A machine's electrical cabinet hangs on its side frame by four M12 screws. Each screw passes through the mounting plate for the switchgear, then the cabinet's 2 mm back, and into the frame. Design what keeps the mounting plate 15 mm off the cabinet's back, so that cable ties can be threaded behind it. The holes in both sheets are 13.5 mm. Plate and switchgear weigh about 60 kg, but the larger load is the screw's own, up to 60 kN when tightened. The inside of the cabinet is dry. With four to a machine, we need 80 a year.

The screw's 60 kN decides this part, because it must not crush when the screw is tightened. A plain steel ring round each screw carries the force straight through to the frame.

With a bore of 13.5, like the holes in the sheets, and 30 outside, its area is 564 mm². That gives 106 N/mm², well under the yield point of S235. The wide face also spreads the force on the cabinet's 2 mm back. The ring is 15 long, drilled and parted off from bright bar, which leaves both ends square. Zinc plating is enough against rust in a dry cabinet.

CAD program (OpenSCAD, mm):

```openscad
// Plate spacer.

$fn = 96;

CLEARANCE_M12 = 13.5;
CABINET_T = 2;
PLATE_X = 22;
PLATE_T = 5;

eps = 0.01;

module ring(bore, outside, width) {
    difference() {
        cylinder(d = outside, h = width);
        translate([0, 0, -eps])
            cylinder(d = bore, h = width + 2 * eps);
    }
}

module plate_spacer() {
    ring(CLEARANCE_M12, 30, PLATE_X - PLATE_T - CABINET_T);
}

plate_spacer();
```
